Close the rear half of a round robot base, 405 mm across. The cover must come off backwards with the wheels in place; five a year.

Heights are from the floor, angles from the middle of the rear. The floor plate's underside is at 21, the top plate's at 185.
- Supports, faces at radius 200.9: M4 threads at ±68 degrees, heights 47 and 110; M3 at 31 and M4 at 45, at 0, ±30 and ±60 degrees.
- Unit brackets: M4 threads at 0 and ±26 degrees, heights 74 and 150.
- Sonar at 0: two 16 mm eyes, heights 99 and 125.
- At 26 degrees, on the right: 16 mm button at 130, switch needing a 19.2 x 13 cut-out at 105.
- At -26: 12 mm bodies at 125 and 99.
- Wheels at ±90 degrees: 125 mm high, 163 to 195 mm from the middle; they are drawn off sideways.

A 50 N push must leave no dent.

The cover carries switches and a sonar and takes knocks, so I use 1.5 mm mild steel, laser-cut in the flat and rolled to a half round. Every opening comes from one cut, and no press tool is needed.

It runs from 21 to 185 mm up, flush with the top plate's 405 mm edge. The half ring ends over the middle of each wheel, so it can be drawn straight back.

Each end has half of a wheel arch, 132 mm wide in all, with its top 126 mm above the floor. That leaves 3.5 mm on each side of the tyre and 1 mm above it, enough to draw the wheel off.

Most of the support screws lie in two rows along the lower edge. The sonar's eyes get 16.5 mm holes, the button 16.2 and the two small bodies 12.2. The long edges are brushed by hand, and the piece is powder-coated black.

The part in build123d (millimetres):

```python
"""Rear wall.

z is the height above the floor. Angles run anticlockwise from the robot's right, seen from above, so the middle of the rear is at -90.
"""

import math
from build123d import *

CLEAR = {2: 2.4, 2.5: 2.9, 3: 3.4, 4: 4.5, 5: 5.5, 6: 6.6, 8: 9.0}  # ISO 273, medium
EDGE_BREAK = 0.3  # brushed onto the open edges of sheet that is too long for the tumbler
BASE_D = 405
WALL_T = 1.5
FLOOR_Z, LID_Z = 21, 185  # undersides of the floor plate and the top plate
WALL_R = BASE_D / 2 - WALL_T  # inside
SEAM_GAP = 0.1  # degrees
ARCH_W, ARCH_TOP, ARCH_CORNER = 132, 126, 6
DOOR_POST_ANGLES, POST_SCREW_Z = (60, 120), (47, 110)
POST_ANGLES = (22, 158, -22, -158, *DOOR_POST_ANGLES)
LUG_ANGLES = (30, 150, *range(-30, -151, -30))
LUG_SCREWS = ((31, 3, 6), (45, 4, 8))  # height, thread, length
HANGER_ANGLES, HANGER_SCREW_Z = (3, 177), 137
SONAR_ANGLES = (-90, 45, 135)
DOOR_ANGLE = 90
DOORWAY_ARC = 54
DOORWAY_TOP = 174
SWITCH_ANGLE, SOCKET_ANGLE = -64, -116
PANEL_Z = 112
PANEL_PITCH = 76
SONAR_EYE = 16
SONAR_PITCH = 26
START_Z, START_D, ROCKER_Z, ROCKER_CUT = 130, 16, 105, (19.2, 13)
CHARGE_Z, FUSE_Z, SOCKET_D = 125, 99, 12
UNDER = (Align.CENTER, Align.CENTER, Align.MAX)


def polar(radius, angle):
    return radius * math.cos(math.radians(angle)), radius * math.sin(math.radians(angle))


def radial(radius, angle, z):
    """A place on a round wall: its z points outward, its y up."""
    return Location(Plane((*polar(radius, angle), z), x_dir=(*polar(1, angle + 90), 0), z_dir=(*polar(1, angle), 0)))


def bore(places, d, depth):
    """Holes that go into the faces at these places."""
    with Locations(*places):
        Cylinder(d / 2, depth, align=UNDER, mode=Mode.SUBTRACT)


def broken(corners):
    """An outline's points; a corner with a third number is chamfered by so much."""
    points = []
    for k, (a, b, *cut) in enumerate(corners):
        for other in (corners[k - 1], corners[(k + 1) % len(corners)]) if cut else ():
            share = cut[0] / math.hypot(other[0] - a, other[1] - b)
            points.append((a + (other[0] - a) * share, b + (other[1] - b) * share))
        points += [] if cut else [(a, b)]
    return points


def outline(corners, plane=Plane.XZ):
    """A sketch of straight lines; on XZ it is the half section of a turned piece."""
    return plane * Face(Wire.make_polygon([(a, b, 0) for a, b in broken(corners)]))


def sleeve(inner, outer, low, high, lead=0.0):
    """Half section of a plain ring."""
    cut = (lead,) if lead else ()
    return [(inner / 2, low, *cut), (outer / 2, low, *cut), (outer / 2, high, *cut), (inner / 2, high, *cut)]


def panel_screws(angle, z=PANEL_Z):
    return [(angle, z + way * PANEL_PITCH / 2) for way in (1, -1)]


def sonar_eyes(angle, z=PANEL_Z):
    return [(angle, z + way * SONAR_PITCH / 2, SONAR_EYE + 0.5) for way in (1, -1)]


def wall_holes(side):
    """Angle, height and diameter of the round holes in the front (+1) or rear (-1) half."""
    found = [(angle, z, CLEAR[4]) for angle in POST_ANGLES for z in POST_SCREW_Z]
    found += [(angle, z, CLEAR[d]) for angle in LUG_ANGLES for z, d, _ in LUG_SCREWS]
    found += [(angle, HANGER_SCREW_Z, CLEAR[4]) for angle in HANGER_ANGLES]
    found += [(*spot, CLEAR[4]) for angle in (*SONAR_ANGLES, SWITCH_ANGLE, SOCKET_ANGLE) for spot in panel_screws(angle)]
    found += [eye for angle in SONAR_ANGLES for eye in sonar_eyes(angle)]
    found += [(SWITCH_ANGLE, START_Z, START_D + 0.2), (SOCKET_ANGLE, CHARGE_Z, SOCKET_D + 0.2), (SOCKET_ANGLE, FUSE_Z, SOCKET_D + 0.2)]
    return [hole for hole in found if hole[0] * side > 0]


ARCH_ANGLE = math.degrees(math.asin(ARCH_W / 2 / WALL_R))


def arch_section(x):
    """The wheel arch on the plane at x; it is cut square to the wall."""
    with BuildSketch(Plane.YZ.offset(x)) as arch:
        RectangleRounded(2 * abs(x) * math.tan(math.radians(ARCH_ANGLE)), ARCH_TOP, ARCH_CORNER, align=(Align.CENTER, Align.MIN))
    return arch.sketch


def sector(inner, outer, low, high, middle, arc, mode=Mode.ADD):
    """A part of a ring about z, so many degrees wide."""
    revolve(outline(sleeve(2 * inner, 2 * outer, low, high), Plane.XZ.rotated((0, 0, middle - arc / 2))), Axis.Z, revolution_arc=arc, mode=mode)


def pierce(found):
    """Round holes in a wall, each by angle, height and diameter."""
    for d in sorted({hole[2] for hole in found}):
        bore([radial(BASE_D / 2 + 2, angle, z) for angle, z, size in found if size == d], d, 6)


def wall_half(side):
    with BuildPart() as wall:
        sector(WALL_R, BASE_D / 2, FLOOR_Z, LID_Z, 90 * side, 180 - 2 * SEAM_GAP)
        for way in (1, -1):
            loft([arch_section(way * (WALL_R - 15)), arch_section(way * (WALL_R + 5))], mode=Mode.SUBTRACT)
        pierce(wall_holes(side))
        if side > 0:
            sector(WALL_R - 5, WALL_R + 5, 0, DOORWAY_TOP, DOOR_ANGLE, DOORWAY_ARC, Mode.SUBTRACT)
        else:
            with Locations(radial(WALL_R, SWITCH_ANGLE, ROCKER_Z)):
                Box(*ROCKER_CUT, 8, mode=Mode.SUBTRACT)
    return wall.part


piece = wall_half(-1)
t = WALL_T
bends = ()

normals = {}
for face in piece.faces():
    for wire in face.wires():
        for edge in wire.edges() if wire.length > 30 or wire.is_same(face.outer_wire()) else ():
            normals.setdefault(edge, []).append(face.normal_at(edge @ 0.5))
cut = [edge for edge, sides in normals.items() if len(sides) == 2 and sides[0].get_angle(sides[1]) > 60 and abs(edge.length - t) > 0.01]

result = piece.solid().chamfer(EDGE_BREAK, None, [edge for edge in cut if all(abs((edge @ 0.5).Y - y) > 0.01 for y in bends)])
```
